A gas balancer that holds up a robot's arm has an eye at each end. This part joins an eye to its iron fork. Distances run inward from the machined floor of a round recess in the fork's outer face.

- Outer fork wall: bore 50 mm, from 0 to 29.
- Eye: a spherical roller bearing 40 x 80 x 23, centred at 62. Its inner ring must be located endways.
- A loose collar, 40 x 50, fills 73.5 to 93.5, between that ring and the inner fork wall.
- Inner fork wall: bore 40 mm, from 93.5 to 115.
- The eye's outer lip seal, for a 50 mm shaft, runs from 34 to 42.
- The recess is 92 mm across and at least 16 deep. Its floor has four M6 threads on a 65 mm circle round the outer bore.
- Load: 36 kN across the axis, while the eye rocks through up to 111°.
- The bearing must take fresh grease without being dismantled, and assembly is from the outer side only.
- 600 a year.

Everything enters from one side, so the pin steps down inward: 50 mm through the outer wall and under the seal, then 40 mm through bearing, collar and inner wall. The step lies at 50.3 mm and leaves the inner ring 0.2 mm of play against the collar.

With its supports at the middles of the two bores, the pin bends most at the bearing: 19 kN × 42 mm = 805 N m. On 40 mm that is 805,000 / 6,283 = 128 MPa, modest for heat-treated 42CrMo4. It is turned, induction hardened for the seal's lip, and ground 0.02 under its bores. In a plain corner under the flange the grinding wheel would leave a radius of some 0.5 mm, which would hold the flange some 0.4 mm off the fork. A groove 2.5 mm wide and 0.3 deep is therefore turned into the 50 mm section at that corner. Its own corner radius is 0.2 at most, so that it stays inside the bore.

An 80 mm flange, 8 thick, fits the recess and takes four M6 screws, which stop the pin from turning or creeping out.

Grease enters a nipple in the head, runs down a 6 mm drilling and leaves by a 4 mm cross hole at 45 mm, between seal and bearing. The drilling ends before the 40 mm section, which stays solid. The cross hole slides under the seal's lip as the pin goes in, and a sharp rim could cut the lip. The rim is therefore rounded to 0.5 mm, and polished after grinding.

The model, in FreeCAD:

```python
"""Balancer pin. Its inner end is on z = 0 and its head is up: the recess's floor, from which the brief measures inward, is at z = 115.
EYE_Y, PIN_Y, PIN_SHOULDER and GREASE_Y count outward from the robot's middle, where that floor is at 232."""

import math
import FreeCAD as App
import Part
from FreeCAD import Vector

FIT = 0.04  # play of a ground or reamed pilot, taken off the shaft; this pin has half of it
CLEARANCE = {3: 3.4, 4: 4.5, 5: 5.5, 6: 6.6, 8: 9, 10: 11, 12: 13.5, 16: 17.5, 20: 22}
Y = Vector(0, 1, 0)


def polar(radius, angle):
    return radius * math.cos(math.radians(angle)), radius * math.sin(math.radians(angle))


def evenly(count, first=0):
    return [first + 360 * k / count for k in range(count)]


EYE_Y = 170
EYE_BEARING = (40, 80, 23)
EYE_SEAL = (50, 80, 8)
PIN = EYE_BEARING[0]
PIN_TRACK = EYE_SEAL[0]
PIN_FLANGE = (80, 8)
PIN_Y = (117, 232)
PIN_SHOULDER = EYE_Y + EYE_BEARING[2] / 2 + 0.2
PIN_SCREWS = [polar(32.5, a) for a in evenly(4, 45)]
NIPPLE, GREASE_WAY, GREASE_Y = (8, 1, 5.5), 4, 187  # DIN 71412 A: thread, pitch, length; the cross hole and where it lies
PIN_LENGTH = PIN_Y[1] - PIN_Y[0] + PIN_FLANGE[1]
PIN_RELIEF = (2.5, 0.3)  # the groove under the flange, into which the grinding wheel runs out: wide, deep; its corner radius is 0.2 at most
PIN_STEPS = [(PIN - FIT / 2, PIN_SHOULDER - PIN_Y[0]), (PIN_TRACK - FIT / 2, PIN_Y[1] - PIN_Y[0] - PIN_RELIEF[0]),
             (PIN_TRACK - FIT / 2 - 2 * PIN_RELIEF[1], PIN_Y[1] - PIN_Y[0]), (PIN_FLANGE[0], PIN_LENGTH)]
GREASE_MOUTH = Vector(0, PIN_TRACK / 2, GREASE_Y - PIN_Y[0])  # off the seam of the turned body, which lies on +x and can upset a fillet
GREASE_RIM = 0.5  # radius of the cross hole's rim, which passes under the seal's lip; polished after grinding

# The turned body, from its outline (radius, z)
chamfer = 1
(d1, z1), (d2, z2), (d3, z3), (d4, z4) = PIN_STEPS
line = [
    (0, 0),
    (d1 / 2 - chamfer, 0), (d1 / 2, chamfer), (d1 / 2, z1),
    (d2 / 2 - chamfer, z1), (d2 / 2, z1 + chamfer), (d2 / 2, z2),
    (d3 / 2, z2), (d3 / 2, z3),
    (d4 / 2 - chamfer, z3), (d4 / 2, z3 + chamfer), (d4 / 2, z4 - chamfer), (d4 / 2 - chamfer, z4),
    (0, z4),
    (0, 0),
]
profile = Part.Face(Part.makePolygon([Vector(r, 0, z) for r, z in line]))
pin = profile.revolve(Vector(0, 0, 0), Vector(0, 0, 1), 360)

# Screw holes in the flange
holes = [Part.makeCylinder(CLEARANCE[6] / 2, PIN_FLANGE[1] + 0.4, Vector(x, y, z3 - 0.2)) for x, y in PIN_SCREWS]

# The nipple's thread, the grease bore and the cross hole
nipple_end = PIN_LENGTH - NIPPLE[2] - 4
bore_end = GREASE_MOUTH.z - 3
holes += [
    Part.makeCylinder(NIPPLE[0] / 2, PIN_LENGTH + 0.2 - nipple_end, Vector(0, 0, nipple_end)),
    Part.makeCylinder(6 / 2, PIN_LENGTH + 0.2 - bore_end, Vector(0, 0, bore_end)),
    Part.makeCylinder(GREASE_WAY / 2, PIN_TRACK / 2 - 0.6, Vector(0, 0.8, GREASE_MOUTH.z), Y),
]
for hole in holes:
    pin = pin.cut(hole)

rim = [e for e in pin.Edges if (e.CenterOfMass - GREASE_MOUTH).Length < GREASE_WAY]
pin = pin.makeFillet(GREASE_RIM, rim)

result = pin
Part.show(result)
```
